- Carries a glass code disc on the spindle of an optical encoder, and holds the bearing below it against a 20 N preload.
- Datum: the bearing's upper face, on the axis.
- Spindle: 12 mm, ending 2.5 mm above the datum.
- Bearing: the inner ring's face reaches out to 14.9 mm; beyond it nothing may touch the shield or the outer ring.
- Disc: 33 mm outside, 15 mm bore, 1 mm thick. Its upper side must lie level with the spindle's end.
- The track isn't true to the disc's bore, so the disc needs room to be nudged until the track runs centrally.
- Light passes through the disc from a radius of 12.5 mm outwards.
- 4,500 rpm, 105 °C; 10,000 a year.

The hub sets the height of the disc, so the length from its upper end to the disc's seat is held to ±0.03 mm. It is turned and bored in one chucking from 303 stainless, then faced on the bearing side.

The bore is 12.03 mm, which leaves a film for adhesive. About 80 mm² of bond carries the 20 N at 0.25 MPa, so there is no thread or clamp.

Towards the bearing only a land of 14 mm touches the inner ring. Outside it the face steps back by 0.5 mm and clears shield and outer ring.

The disc rests on a flange of 21 mm, 1.5 mm above the datum, well inside the light path. Its pilot is 14.8 mm, so the disc can be moved 0.1 mm each way before its adhesive sets.

The part in CadQuery (millimetres):

```python
"""Disc hub."""

import cadquery as cq

BOND_GAP = 0.03
ENCODER_BEARING = (12, 21, 5)
ENCODER_FLOOR = 12
SPINDLE_COLLAR_D = 14
DISC_HUB_D = 21
DISC_AT = 13.5
DISC_BORE = 15
DISC_T = 1
DISC_PILOT = DISC_BORE - 0.2  # the play is the room to centre the track, which the bore of the glass doesn't follow


def section(points):
    """Half a section through (radius, z) corners, to be revolved about Z."""
    return cq.Workplane("XZ").polyline(points).close()


bore, seat, top = (ENCODER_BEARING[0] + BOND_GAP) / 2, DISC_AT - ENCODER_FLOOR, DISC_AT + DISC_T - ENCODER_FLOOR
hub = section([(bore, 0.3), (bore + 0.3, 0), (SPINDLE_COLLAR_D / 2, 0), (SPINDLE_COLLAR_D / 2 + 0.5, 0.5), (DISC_HUB_D / 2, 0.5), (DISC_HUB_D / 2, seat), (DISC_PILOT / 2, seat), (DISC_PILOT / 2, top), (bore, top)]).revolve(360, (0, 0, 0), (0, 1, 0))

result = hub
```
